The deck of a 500 kg lift carrier is a 2 mm steel sheet. Along its centreline it spans from one cross-member to the next and would dent under a heavy crate. Design the lengthwise support for the middle bay.

Take the sheet's underside as the datum. The two cross-members are steel box tubes that touch the sheet. They are 40 mm and 30 mm deep, with facing sides 487 mm apart. When the deck is down, the lift cylinder's upper lugs come close beneath this bay, so nothing may hang lower than 45 mm.

For the worst case, assume that the whole payload, 4.9 kN, stands on one point at mid-span. The deck is welded and painted, and works outdoors. One per machine, 200 a year.

With the load at mid-span and the ends taken as free to turn, the moment is 4,905 × 487 / 4 = 0.6 kN m. Depth is scarce, so I lay a 50 × 30 × 2 mm box tube flat, with its wide side against the sheet.

It is 30 mm deep, like the shallower cross-member, and stays 15 mm inside the limit. The 50 mm top supports a broad strip of sheet. Its section modulus is about 2,900 mm³, so the worst load gives 205 MPa. That is too close to the 235 MPa yield of ordinary mild steel, and S355 leaves a factor of 1.7. The sheet welded on top adds some strength that I don't count.

The tube is sawn square at 487 mm and welded between the cross-members and to the sheet. It has no holes or mitres, so a saw stop is all the tooling it needs.

The model, in CadQuery:

```python
"""Middle stringer, about the tube's centre; the sheet's underside lies at z = 15."""

import cadquery as cq

BEAM_X = -512
BEAM = 40
JOIST_W, JOIST_H, JOIST_WALL, JOIST_X = 50, 30, 2, 20

length = (JOIST_X - JOIST_W / 2) - (BEAM_X + BEAM / 2)

bore = (
    cq.Workplane("XY")
    .box(length, JOIST_W - 2 * JOIST_WALL, JOIST_H - 2 * JOIST_WALL)
    .edges("|X")
    .fillet(0.5 * JOIST_WALL)
)

result = (
    cq.Workplane("XY")
    .box(length, JOIST_W, JOIST_H)
    .edges("|X")
    .fillet(1.5 * JOIST_WALL)
    .cut(bore)
)
```
